- Two of these close round the joint between a drone's landing skid and one leg. Distances are from the crossing of the two axes.
- Skid and leg are 20 mm round tubes at 90 degrees. The leg's end stops 11 mm from the crossing.
- M4 bolts pass square to both tubes, one at the crossing and one 40 mm up the leg.
- Worst landing: 894 N pushing up on the skid here, or 464 N pulling down. The leg leans 20 degrees from upright, in the bolts' plane.
- The ground is 17.5 mm below the skid's axis. A foam sleeve starts 40 mm along the skid, and a clamp 121 mm up the leg.
- Mud, chemicals, knocks; replaced in the field.
- Eight per aircraft, 1,600 a year.

With 1,600 a year of one shape, a mould pays. I make the half symmetrical about the leg, so a single cavity serves both sides of every joint. Glass-filled nylon takes knocks and carries the bolts.

The shell is 3.2 mm thick round 20 mm bores. It runs 24 mm each way along the skid and 54 mm up the leg, which gives 43 mm of grip on the leg. Each half stops 0.2 mm short of the middle, so the bolts squeeze the tubes before the halves meet.

Bosses at both bolts rise to 14 mm and give the heads and nuts a flat seat. If one bolt took all 894 N, it would bear on 4 mm of plastic in each half: 894 / (4 × 8) = 28 MPa, which this nylon stands. The lean turns 306 N of the push across the leg, where it pulls on the bolts. The outside has 1 degree of draft from the split face.

The part in build123d (millimetres):

```python
"""Tee half."""

from build123d import *

CLEAR = {3: 3.4, 4: 4.5, 5: 5.5, 6: 6.6}
SPLIT = 0.2  # each half of a two-piece clamp stops so far short of the middle
TUBE_D = 20
TEE_R, TEE_HALF, TEE_STEM, TEE_BOLT, TEE_BOSS = 13.2, 24, 54, 40, (11, 14)
MIN = (Align.CENTER, Align.CENTER, Align.MIN)


def tee_form(radius, past):
    """The skid lies along x, the leg along y; whole, on both sides of the split."""
    with BuildPart() as form:
        Cylinder(radius, 2 * (TEE_HALF + past), rotation=(0, 90, 0))
        Cylinder(radius, TEE_STEM + past, rotation=(-90, 0, 0), align=MIN)
    return form.part


with BuildPart() as half:
    add(tee_form(TEE_R, 1))
    with Locations((0, 0, 0), (0, TEE_BOLT, 0)):
        Cone(TEE_BOSS[0] / 2 + 1, TEE_BOSS[0] / 2, TEE_BOSS[1], align=MIN)
    with BuildSketch(Plane.XY.offset(SPLIT)):
        with Locations((0, TEE_STEM)):
            Rectangle(2 * TEE_HALF, TEE_STEM + 2 * TEE_R, align=(Align.CENTER, Align.MAX))
    extrude(amount=2 * TEE_R, taper=1, mode=Mode.INTERSECT)
    add(tee_form(TUBE_D / 2, 5), mode=Mode.SUBTRACT)
    with Locations((0, 0, 0), (0, TEE_BOLT, 0)):
        Hole(CLEAR[4] / 2)

result = half.part
```
